A lint roller at the tail of a robot vacuum turns freely on the floor, in dust and fibres, and needs a bearing at each end that the owner can lift out with it: 120,000 a year. From the roller's axis, 10 mm above the floor, and from the face of the roller's hub outward, the neighbours are a 3 mm steel pin along the axis, a housing face 4 mm above it with a slot 7 mm long fore and aft at 1.85 to 4.45 mm outward, and a removable cover with a wall at 3.05 mm and a shelf 2.3 mm above the axis under that slot. If the tail drops off a door strip, each bearing takes 12 N upward.

Acetal runs dry on steel and sheds dust, so the bearing can be a plain hole of 3.15 mm in a moulded plate. The plate is 2.6 mm thick, of which the hole's lead-in takes 0.3 mm, and 12 N gives a pressure of 12/(3 x 2.3) = 1.7 MPa on the pin.

The top edge of the plate, 7.2 mm wide between its rounded corners, lies against the housing and takes the upward load directly. A tongue 6.8 mm wide and 2.4 mm thick stands above it in the housing's slot and stops the bearing from moving fore and aft. It needs no screw or snap: the tongue's foot comes to lie 0.1 mm above the cover's shelf, so the closed cover holds it up, and the open cover lets it drop out with the roller.

Plate and tongue overlap by 0.8 mm in thickness, which joins them firmly. The shape has a flat parting and no undercut, so a simple two-part mould makes it.

The part in FreeCAD (millimetres):

```python
"""Roller end. Bearing of the lint roller, built about its axis, y up and z outward; z = 0 lies 0.15 outward of the face of the roller's hub."""

import FreeCAD as App
import Part
from FreeCAD import Vector

WALL = 2
PIN_D = 3
FLANGE_Z = 14
FABRIC_D = 20


def pad(x0, x1, y0, y1, z0, z1):
    return Part.makeBox(x1 - x0, y1 - y0, z1 - z0, Vector(x0, y0, z0))


def seat(d, mouth, floor):
    """A bore with a lead-in at its mouth."""
    step = 0.3
    lead_in = Part.makeCone(d / 2 + step, d / 2, step, Vector(0, 0, mouth))
    bore = Part.makeCylinder(d / 2, floor - mouth - step, Vector(0, 0, mouth + step))
    return lead_in.fuse(bore)


FABRIC_Z = FABRIC_D / 2

top = FLANGE_Z - FABRIC_Z
end = pad(-4.6, 4.6, -5.4, top, 0, 2.6)
end = end.makeFillet(1, [e for e in end.Edges if e.BoundBox.ZLength > 1])
end = end.fuse(pad(-3.4, 3.4, top - 1.6, top + WALL + 1, 1.8, 4.2))
end = end.cut(seat(PIN_D + 0.15, 0, 4.3)).removeSplitter()

result = end
Part.show(result)
```
